- Carries the left rear motor of a 230 g folding drone. Datum: hinge axis at the root's top; x to the motor, z up, angles anticlockwise from x, mm.
- Hinge post 6 across, in a round pocket of 14.6. An O-ring presses up at z −7.8, against ribs of the top shell at z 0.
- Swing 120°. Open stop: wall from x 6.4 to 8.5, at y 3.6 at its foot and 3.7 at its top, where it is stiffest. Folded stop: y −5.2.
- Spring nose bears at z −0.1 to −3.1, at 153° open and 273° folded; it must press the arm onto both stops.
- Motor at x 73: base 15 across, seat z −3.4, sunk 1.8; three M1.6 on a 10 circle. Its plug, 10 × 3.8, passes through.
- Five wires, up to 0.8 thick, leave round the hinge on the body's side.
- Cover from below: 1.7 screws at x 28 and 54, underside z −10, and −11.4 below the motor; side tab x 33 to 41.6.
- Loads: 10 N at the motor against the open stop; 1.4 N thrust.
- 60,000 a year.

Ten newtons at 73 mm put 730 N mm into a root only 9 mm wide, and the hinge has to run without slop. Glass-filled nylon, PA6-GF30, gives that stiffness and slides well on the post. It is moulded along the hinge axis as a channel open below, with 1.1 mm walls, so the wires are laid in before the cover closes it.

The knuckle's top is a solid slab of 3.3 mm. Even alone, at 8.8 mm wide, it sees 650 / (3.3 × 8.8² / 6) = 15 MPa. A land on the flank, 2.3 mm wide at its foot and 1.5 mm at its top, is drafted to touch the open stop at its top first, where the stop is stiffest.

Two V-notches in the rim lie 125° apart for a swing of 120°, so the spring keeps pressing at both ends. A wide window in the skirt lets the wires out in every position. The slot in the motor seat is 10.3 × 4.2 mm and passes the plug.

CAD program (build123d, mm):

```python
"""Rear arm left."""

import functools
import math
from collections import namedtuple
from build123d import *

SHELL, WALL, RIB, DRAFT = 1.25, 1.1, 1.0, 1.0  # walls of the two large shells, of all other mouldings, and ribs
BOSS_D = 3.4
PILOT_D = 1.4
PILOT_DEPTH = 4.8
HEAD_ROOM = 1.6
Arm = namedtuple("Arm", "pivot top angle fold length half belly seat seat_low ramp step window relief rim skew stays")
FRONT = Arm(pivot=(26.5, 41.5), top=36.3, angle=24, fold=-103, length=72.5, half=4.3, belly=-10.7, seat=-1.1,
            seat_low=-10.7, ramp=(16.5, 23.5), step=(19.7, 14.7), window=(78, 235), relief=0, rim=28.2, skew=0, stays=((17.35, 32, SHELL), (17.35, 24, SHELL)))
REAR = Arm(pivot=(27, -29.2), top=17.1, angle=-31, fold=120, length=73, half=5.2, belly=-10.0, seat=-3.4,
           seat_low=-11.4, ramp=(9, 16), step=(13.4, 21), window=(60, 228), relief=1.6, rim=6.8, skew=-4, stays=((17, 26, SHELL), (19.4, 21.6, 6)))
ROOT_H, KNUCKLE_R, KNUCKLE_ROOM, CREST, SEAT_R, GUSSET = 7.8, 7, 7.3, 1.2, 9.4, 20
ROOT_POCKET = (4.8, 7.5, 1.7, 1.5)  # in the top of a front root: from, to, half width, depth
POST_D = 6
POST_PLAY = 0.2
HUB_D = 8.2
STOP_LEAN = 0.5
SLAB = 3.3
LAND_W = 2.3  # a land on each root leans toward the open stop, so that the slab bears first, on the stop's thick top
NOTCH_BOTTOM, NOTCH_HALF, NOTCH_R, NOTCH_PAST, NOTCH_LEAD = 5.2, 15, 1.2, 2.5, 0.8  # radius, degrees, rounding, degrees past the stop, lead-in
COVER_SCREWS = (28, 54)
PLUG_SLOT = (-7.4, 2.9, 4.2)
TAB = (33, 41.6, 3)
BASE_D = 15
BASE_SINK = 1.8
MOUNT_PCD = 10
FAR = 150


def slope(degrees):
    return math.tan(math.radians(degrees))


def polar(radius, degrees):
    return radius * math.cos(math.radians(degrees)), radius * math.sin(math.radians(degrees))


def oblong(x0, x1, y0, y1, radius=0):
    return [(x0, y0, radius), (x1, y0, radius), (x1, y1, radius), (x0, y1, radius)]


def outline(corners, inset=0.0, z=0.0):
    """The wire through anticlockwise corners, with their radii, moved inward by inset."""
    points, runs = [Vector(x, y, z) for x, y, _ in corners], []
    for k, (p, (_, _, radius)) in enumerate(zip(points, corners)):
        a, b = (p - points[k - 1]).normalized(), (points[(k + 1) % len(points)] - p).normalized()
        turn = math.atan2(a.cross(b).Z, a.dot(b))
        p += Vector(-a.Y - b.Y, a.X + b.X) * (inset / (1 + a.dot(b)))
        r = max(radius - inset * math.copysign(1, turn), 0.2) if radius else 0
        reach = r * math.tan(abs(turn) / 2)
        runs.append((p - a * reach, p + (b - a).normalized() * (r / math.cos(turn / 2) - r), p + b * reach) if r else (p,))
    edges = []
    for run, following in zip(runs, runs[1:] + runs[:1]):
        edges += [Edge.make_three_point_arc(*run)] if len(run) == 3 else []
        edges.append(Edge.make_line(run[-1], following[0]))
    return Wire(edges)


def stack(corners, levels, ruled=True):
    """A solid through one outline at several (height, inset)."""
    return Solid.make_loft([outline(corners, inset, z) for z, inset in levels], ruled)


def drafted(corners, z0, z1, inset=0.0, draft=DRAFT):
    """An outline drawn from z0 to z1, narrowing on the way."""
    return stack(corners, [(z0, inset), (z1, inset + abs(z1 - z0) * slope(draft))])


def peg(at, d, z0, z1, draft=DRAFT):
    """A round boss or hole, d across at z0 and narrowing toward z1."""
    height = abs(z1 - z0)
    plane = Plane((at[0], at[1], z0), x_dir=(1, 0, 0), z_dir=(0, 0, math.copysign(1, z1 - z0)))
    return Solid.make_cone(d / 2, d / 2 - height * slope(draft), height, plane) if draft else Solid.make_cylinder(d / 2, height, plane)


def block(x0, x1, y0, y1, z0, z1):
    return Solid.make_box(x1 - x0, y1 - y0, z1 - z0, Plane((x0, y0, z0)))


def rib(x0, x1, y0, y1, tip, root):
    """A rib that has the given sizes at its tip and widens toward its root."""
    return drafted(oblong(x0, x1, y0, y1), tip, root, draft=-0.6)


def under(profile, along="y"):
    """All that lies under a line of (y, z), or of (x, z), which runs on level at both ends."""
    points = [(-FAR, profile[0][1]), *profile, (FAR, profile[-1][1]), (FAR, -FAR), (-FAR, -FAR)]
    if along == "y":
        return Solid.extrude(Face(Wire.make_polygon([(-FAR, u, z) for u, z in points])), (2 * FAR, 0, 0))
    return Solid.extrude(Face(Wire.make_polygon([(u, -FAR, z) for u, z in points])), (0, 2 * FAR, 0))


def lowered(profile, by):
    return [(u, z - by) for u, z in profile]


def boss(at, tip, root, depth=PILOT_DEPTH):
    """A screw boss with its pilot hole open at the tip."""
    way = math.copysign(1, root - tip)
    return peg(at, BOSS_D, tip, root, -DRAFT), peg(at, PILOT_D, tip, tip + way * depth)


def add_bosses(places, tip, root, depth=PILOT_DEPTH):
    bosses, pilots = zip(*(boss(at, tip, root, depth) for at in places))
    add(list(bosses))
    add(list(pilots), mode=Mode.SUBTRACT)


def beside_root(arm, x0, x1, *beyond):
    """An oblong along the flank of the root that meets the open stop, with its sides that far beyond it."""
    return oblong(x0, x1, *sorted(-math.copysign(1, arm.fold) * (arm.half - arm.relief + y) for y in beyond))


def underside(arm, lift=0.0):
    """All below the arm's lower edge, raised by lift."""
    line = [(arm.ramp[0], -ROOT_H), (arm.ramp[1], arm.belly)]
    line += [(arm.length - 14, arm.belly), (arm.length - 9, arm.seat_low)] if arm.seat_low != arm.belly else []
    return under(lowered(line, -lift), "x")


def arm_plan(arm, inset, top, seat_top):
    """Beam and motor seat with its gusset, drafted from below."""
    low, h, shift = -14, arm.half, inset - (14 - ROOT_H) * slope(DRAFT)
    near = [(0, arm.relief - h, 0), (8.5, arm.relief - h, 0), (12.5, -h, 0)] if arm.relief else [(0, -h, 0)]
    beam = drafted([*near, (arm.length - 4, -h, 0), (arm.length - 4, h, 0), (0, h, 0)], low, top, shift)
    sections = []
    for z in (low, seat_top):
        r = SEAT_R - shift - (z - low) * slope(DRAFT)
        touch = math.degrees(math.asin(SEAT_R / GUSSET)) + 90
        a, b = (Vector(*polar(r, side * touch), z) + Vector(arm.length, 0) for side in (-1, 1))
        apex = Vector(arm.length - r * GUSSET / SEAT_R, 0, z)
        sections.append(Wire([Edge.make_line(apex, a), Edge.make_three_point_arc(a, (arm.length + r, 0, z), b), Edge.make_line(b, apex)]))
    return beam, Solid.make_loft(sections, True), peg((0, 0), 2 * (KNUCKLE_R - shift), low, min(top, 0))


def arm_room(arm, wall):
    """The cable channel, from the knuckle to under the motor."""
    floor = arm.seat - BASE_SINK - wall
    beam, seat, knuckle = arm_plan(arm, wall, 2, 2)
    rise = max(arm.step) + 2
    ceiling = [(KNUCKLE_R + 1, -SLAB), (KNUCKLE_R + 3.5, -wall - 0.8), (rise - 2, -wall - 0.8), (rise + 2, 0.9 - wall), (arm.length - 12.4, 0.9 - wall), (arm.length - 10.6, floor)]
    return (beam + knuckle + (seat & block(0, FAR, -FAR, FAR, -FAR, floor))) & under(ceiling, "x")


def fan(a, b):
    return [(0, 0, 0), *((*polar(KNUCKLE_R + 2, a + (b - a) * k / 4), 0) for k in range(5))]


def wire_window(arm):
    """The gap in the knuckle's skirt by which the wires leave, wide enough for the whole fold."""
    return drafted(fan(*arm.window), -SLAB, -14, draft=-3) - peg((0, 0), HUB_D + 1, 0, -15, 0)


def notch():
    """A V in the knuckle's rim, along x, with round lips and a lead-in that bends the leaf as it is pushed in."""
    lip, beyond = polar(KNUCKLE_R - 0.1, NOTCH_HALF), polar(KNUCKLE_ROOM, 2 * NOTCH_HALF)
    half = [(*lip, NOTCH_R), (*beyond, 0), (KNUCKLE_R + 1, beyond[1], 0)]
    corners = [(NOTCH_BOTTOM, 0, NOTCH_R), *((x, -y, r) for x, y, r in half), *reversed(half)]
    return stack(corners, [(-SLAB, 0), (-NOTCH_LEAD, 0), (0.1, -NOTCH_LEAD - 0.1)])


def notch_angles(arm):
    """Of the notches that hold the arm open and shut."""
    past = math.copysign(NOTCH_PAST, arm.fold)
    return [180 + arm.skew - angle for angle in (arm.angle - past, arm.angle + arm.fold + past)]


def stop_land(arm):
    """The stretch of the root's flank that bears on the open stop."""
    start = math.sqrt(KNUCKLE_R ** 2 - (arm.half - arm.relief) ** 2) + 0.1
    return drafted(beside_root(arm, start, start + LAND_W, -0.8, 3), -ROOT_H, 0, draft=3)


def tab_notch(arm):
    return drafted(oblong(TAB[0], TAB[1], -arm.half - 0.5, -arm.half + 2), arm.belly + TAB[2], -14, draft=-3)


def mount_holes(arm):
    return [(arm.length + x, y) for x, y in (polar(MOUNT_PCD / 2, 120 * k) for k in range(3))]


@functools.cache
def right_arm(arm):
    beam, seat, knuckle = arm_plan(arm, 0, CREST, arm.seat)
    motor, floor, h = (arm.length, 0), arm.seat - BASE_SINK - WALL, arm.half - (ROOT_H + 0.2) * slope(DRAFT)
    lean = (arm.step[1] - arm.step[0]) / (2 * arm.half)
    middle = sum(arm.step) / 2
    with BuildPart() as part:
        add(beam)
        # crest: a slanted step up from the root, two chamfers, and a hollow end round the bell
        step = [(-9, -9, 0), (middle - 9 * lean, -9, 0), (middle + 9 * lean, 9, 0), (-9, 9, 0)]
        add(drafted(step, 0, 2, 0.6, -45), mode=Mode.SUBTRACT)
        with BuildSketch(Plane.YZ):
            Polygon((h + 1, 0.2), (h + 1, 2), (h - 1.8, 2), (h - 0.02, 0.2), align=None)
            mirror(about=Plane.YZ)
        extrude(amount=arm.length, mode=Mode.SUBTRACT)
        add(Solid.make_cone(SEAT_R + 0.1, SEAT_R + 1.9, 2 - arm.seat, Plane((*motor, arm.seat))), mode=Mode.SUBTRACT)
        add([seat, knuckle])
        # the land, drafted against the flank, meets the open stop at its top
        add(stop_land(arm))
        beyond = drafted(beside_root(arm, 0, 25, (arm.top - arm.rim) * slope(STOP_LEAN), 5), 0, -ROOT_H, draft=-DRAFT)
        add(stop_land(arm) & beyond, mode=Mode.SUBTRACT)
        add(arm_room(arm, WALL), mode=Mode.SUBTRACT)
        add(underside(arm), mode=Mode.SUBTRACT)
        if arm is FRONT:
            x0, x1, half, depth = ROOT_POCKET
            add(drafted(oblong(x0, x1, -half, half, 0.3), -depth, 1, draft=-DRAFT), mode=Mode.SUBTRACT)
            # a floor under the notch that lies over the skirt
            add(drafted(fan(arm.window[1], notch_angles(arm)[1] + 2 * NOTCH_HALF), -SLAB - WALL, -SLAB + 0.5, 0.3, -DRAFT) & peg((0, 0), 2 * KNUCKLE_R - WALL, 0, -ROOT_H, 0))
        # knuckle: hub, bore, wire window, and a detent notch for each end of the swing
        add(peg((0, 0), HUB_D, -ROOT_H, -WALL / 2, -0.5))
        add([peg((0, 0), POST_D + POST_PLAY, -ROOT_H, 1, 0.5), wire_window(arm)], mode=Mode.SUBTRACT)
        add([Rot(0, 0, angle) * notch() for angle in notch_angles(arm)], mode=Mode.SUBTRACT)
        # motor seat: pilot, screw holes, and a slot for the shaft's clip, the leads and their plug
        add(peg(motor, BASE_D + 0.2, arm.seat - BASE_SINK, arm.seat + 1, -DRAFT), mode=Mode.SUBTRACT)
        with BuildSketch(Plane.XY.offset(floor - 0.5)):
            with Locations(mount_holes(arm)):
                Circle(0.95)
            with Locations((arm.length + PLUG_SLOT[0], 0)):
                RectangleRounded(PLUG_SLOT[1] - PLUG_SLOT[0], PLUG_SLOT[2], 0.6, align=(Align.MIN, Align.CENTER))
        extrude(amount=WALL + 1, mode=Mode.SUBTRACT)
        # bosses for the cover, and ribs where it has no skirt
        for angle in (60, -60) if arm is REAR else ():
            add(Pos(*motor) * Rot(0, 0, angle) * rib(6.4, SEAT_R - 0.7, -RIB / 2, RIB / 2, arm.seat_low + WALL, floor + 0.3))
        add_bosses([(x, 0) for x in COVER_SCREWS], arm.belly + HEAD_ROOM + WALL, 0.3)
        if arm is REAR:
            add(tab_notch(arm), mode=Mode.SUBTRACT)
    return part.part


right = right_arm(REAR)

with BuildPart() as left:
    add(right)
    mirror(about=Plane.XZ, mode=Mode.REPLACE)

result = left.part
```
